A spraying drone has four nozzles on arms that point in directions 60° apart, yet each flat fan must lie across the flight path. This piece ends the nozzle and carries its quarter-turn cap. Measured down from the 22 mm lower face of the nozzle body, which is of PP-GF30 and has a hexagon socket 16.7 mm across flats and 3.2 mm deep with two of its corners across the flight path, the cap reaches up to 3.5 mm, hangs by two opposite ledges (18.7 mm apart inside, in a 22.7 mm bore) at 7.5 mm, in line with the fan, and presses an 18 × 9 mm seal up at 18 mm; a strainer with a 15 × 1 mm flange and a 12.4 mm basket goes in from below. It must bear 5 bar and farm chemicals, in a quantity of 2,400 a year.

One part has to suit every arm, and the arms differ by multiples of 60°. So I give it a hexagon, 16.6 mm across flats and 3 mm high, that enters the body's socket in whichever of six positions lays the fan right. It is then welded in by ultrasound, so I mould it in the body's own PP-GF30. With the 22 mm faces flat on flat and 0.05 mm of play a side at the hexagon, nothing would gather the ultrasound to start the melt, and the weld couldn't be trusted with 5 bar. So the outlet's 22 mm face has an unbroken ridge round the hexagon, on a 20.6 mm circle, 0.6 mm high with a 60° point. Its foot is 0.7 mm wide, and lies at least 0.3 mm outside the socket's corners and inside the rim. PP is not the easiest plastic to weld tight, so the first welded nozzles must still be tried for leaks above 5 bar.

The cap hangs on two lugs at 180°, so the fan lies on the same line either way round. At 5 bar the seal's 254 mm² push with 127 N, or 64 N a lug. Each lug is 8 mm wide and 3 mm high, which gives under 3 MPa in shear.

The tube is 18.4 mm outside with a 14 mm passage for the basket, and a 15.2 mm recess, 1 mm deep, takes the strainer's flange. The mould parts through the lugs, and a slide forms the passage. A second slide, from above, forms the hexagon and the weld's ridge, as the mould's halves open sideways and would catch on the ridge.

The model, in build123d:

```python
"""Nozzle outlet. Two lugs at 180 degrees lay the fan on one line, either way that the cap goes on. The hexagon sets that line across the way of flight,
whichever arm the nozzle is for, and the outlet is then welded into the body by ultrasound. z points up, and the body's lower face lies at z = -27"""

from math import cos, pi, radians, sin, tan
from build123d import *

DRAFT = 0.6
SLOPE = tan(radians(DRAFT))
CUT = Mode.SUBTRACT
ROD_D = 22
NOZZLE_NECK = -30
NOZZLE_LOW = -45
BAYONET_D = 18.4
BAYONET_LUG_D = 22
BAYONET_Z = (-37.5, -34.5)
BAYONET_W = 8
NOZZLE_SEAM, INDEX_AF, INDEX_L = -27, 16.6, 3  # the outlet's weld, and the hexagon that sets its lugs
RIDGE_D, RIDGE_H = 20.6, 0.6  # the weld's ridge, which gathers the ultrasound and melts into the joint
RIDGE_FOOT = 2 * RIDGE_H * tan(radians(30))  # its width, for a 60 degree point
TIP_FLANGE_D = 15
TIP_D = 12.4


def boss(d, a, b, d2=None, mode=Mode.ADD):
    """A cylinder from point a to point b, or a cone that ends at diameter d2."""
    way = Vector(b) - Vector(a)
    base = Plane(origin=a, z_dir=way)
    add(Solid.make_cone(d / 2, d2 / 2, way.length, base) if d2 else Solid.make_cylinder(d / 2, way.length, base), mode=mode)


def post(d, z0, z1, at=(0, 0), mode=Mode.ADD):
    """An upright boss or cored hole, d across at z0, that narrows toward z1 by the draft."""
    boss(d, (*at, z0), (*at, z1), d - 2 * SLOPE * abs(z1 - z0), mode)


def turned(profile, plane=Plane.XY, mode=Mode.ADD):
    """Revolves an outline of (diameter, height) about the plane's normal."""
    outline = Face(Wire.make_polygon([plane.from_local_coords((d / 2, 0, z)) for d, z in profile]))
    revolve(outline, Axis(plane.origin, plane.z_dir), mode=mode)


def inset(points, by):
    """An anticlockwise polygon with each side moved inward."""
    moved = []
    for before, here, after in zip(points[-1:] + points[:-1], points, points[1:] + points[:1]):
        a, b = (Vector(here) - Vector(before)).normalized(), (Vector(after) - Vector(here)).normalized()
        shift = Vector(-a.Y - b.Y, a.X + b.X) * (by / (1 + a.dot(b)))
        moved.append((here[0] + shift.X, here[1] + shift.Y))
    return moved


def lofted(levels, plane=Plane.XY):
    """A flat-faced solid through polygons with parallel sides, each given as (height, points)."""
    return faceted([[plane.from_local_coords((*p, z)) for p in points] for z, points in levels])


def faceted(rings):
    """A flat-faced solid through rings of corners."""
    sides = [(a[k - 1], a[k], b[k], b[k - 1]) for a, b in zip(rings, rings[1:]) for k in range(len(a))]
    return Solid(Shell([Face(Wire.make_polygon(corners)) for corners in (rings[0], *sides, rings[-1])])).fix()


def prism(points, z0, z1, plane=Plane.XY, draft=0.0, mode=Mode.ADD):
    """Extrudes an anticlockwise polygon from z0 to z1; it narrows by the draft."""
    add(lofted([(z0, points), (z1, inset(points, tan(radians(draft)) * abs(z1 - z0)))], plane), mode=mode)


def oblong(x0, x1, y0, y1):
    return [(x0, y0), (x1, y0), (x1, y1), (x0, y1)]


def regular(across, sides, turn=0):
    """A regular polygon by its width across flats, with a flat toward the angle turn."""
    return [spun((across / 2, across / 2 * tan(pi / sides)), turn + 360 * k / sides) for k in range(sides)]


def spun(point, angle):
    c, s = cos(radians(angle)), sin(radians(angle))
    return (point[0] * c - point[1] * s, point[0] * s + point[1] * c, *point[2:])


def outlet_core():
    """The outlet's passage, with the strainer's seat."""
    with BuildPart(mode=Mode.PRIVATE) as core:
        post(TIP_D + 1.6, NOZZLE_LOW, NOZZLE_SEAM + INDEX_L)
        post(TIP_FLANGE_D + 0.2, NOZZLE_LOW, NOZZLE_LOW + 1)
    return core.part


with BuildPart() as lugs:
    prism(oblong(-15, 15, -BAYONET_W / 2, BAYONET_W / 2), *BAYONET_Z)
    boss(BAYONET_LUG_D, (0, 0, NOZZLE_LOW), (0, 0, 0), mode=Mode.INTERSECT)
with BuildPart() as outlet:
    turned([(0, NOZZLE_LOW), (BAYONET_D - 0.8, NOZZLE_LOW), (BAYONET_D, NOZZLE_LOW + 0.6), (BAYONET_D, NOZZLE_NECK), (ROD_D, NOZZLE_NECK), (ROD_D, NOZZLE_SEAM),
            (RIDGE_D + RIDGE_FOOT, NOZZLE_SEAM), (RIDGE_D, NOZZLE_SEAM + RIDGE_H), (RIDGE_D - RIDGE_FOOT, NOZZLE_SEAM), (0, NOZZLE_SEAM)])
    add(lugs.part)
    prism(regular(INDEX_AF, 6, 30), NOZZLE_SEAM, NOZZLE_SEAM + INDEX_L, draft=DRAFT)
    add(outlet_core(), mode=CUT)

result = outlet.part
```
